Four twinax pairs, each 1.4 mm wide and 0.7 mm high, have to lie flat on one face of a circuit card at 1.5 and 4.5 mm either side of its centre line while they are stripped and soldered, and stay there afterwards. The card is 11.8 mm wide; from its rear edge there are 4.5 mm of free length, and the closed shell leaves 11.9 mm of width and 1.4 mm of height over the card's face. There is one on each face in both plugs of a cable, 400,000 a year in all, and the only load is the pairs' own spring.

The job is to set a pitch, so a small comb does it. It is injection moulded in polyamide 6, which is stiff and takes the heat of soldering close by better than polyethylene would.

Four channels, 1.4 mm wide and 0.7 mm deep with rounded corners, match the pairs. They are open on the card side, so the comb is pushed on from above instead of being threaded over the ends, and the mould needs only plain ribs on its core. It parts at that open face.

The comb is 1.3 mm high, which leaves a 0.6 mm roof over the pairs and 0.1 mm under the shell. At 11.6 mm wide its outer walls are also 0.6 mm. Its 2.6 mm length fits the 4.5 mm available. The flat lands between the channels, 1.6 mm wide, give glue a hold on the card.

The model, in FreeCAD:

```python
"""Pair organiser."""

import math

import FreeCAD as App
import Part
from FreeCAD import Vector

EDGE_R = 0.3
DRAFT = 0.5
PAIR_W = 1.4
PAIR_T = 0.7
LANES = (1.5, 4.5)  # a pair's place on the card
POTTING_H = 1.3
COMB, COMB_W = (27.2, 29.8), 11.6


# a comb that holds four pairs at the pads' pitch while they are stripped and soldered
half = (COMB[1] - COMB[0]) / 2


def plan(z):
    x, y = half - EDGE_R, COMB_W / 2 - EDGE_R
    r = EDGE_R - z * math.tan(math.radians(DRAFT))
    centres = [(x, y), (-x, y), (-x, -y), (x, -y)]
    arcs = [
        Part.makeCircle(r, Vector(cx, cy, z), Vector(0, 0, 1), 90 * i, 90 * (i + 1))
        for i, (cx, cy) in enumerate(centres)
    ]
    edges = []
    for arc, following in zip(arcs, arcs[1:] + arcs[:1]):
        start = arc.valueAt(arc.LastParameter)
        end = following.valueAt(following.FirstParameter)
        edges += [arc, Part.LineSegment(start, end).toShape()]
    return Part.Wire(edges)


channels = []
for lane in LANES:
    for side in (1, -1):
        corner = Vector(-2 * half, side * lane - PAIR_W / 2, -PAIR_T)
        channel = Part.makeBox(4 * half, PAIR_W, 2 * PAIR_T, corner)
        long_edges = [e for e in channel.Edges if e.BoundBox.XLength > 2 * half]
        channels.append(channel.makeFillet(PAIR_T / 2, long_edges))

comb = Part.makeLoft([plan(0), plan(POTTING_H)], True, True)
comb = comb.cut(channels)

result = comb
Part.show(result)
```
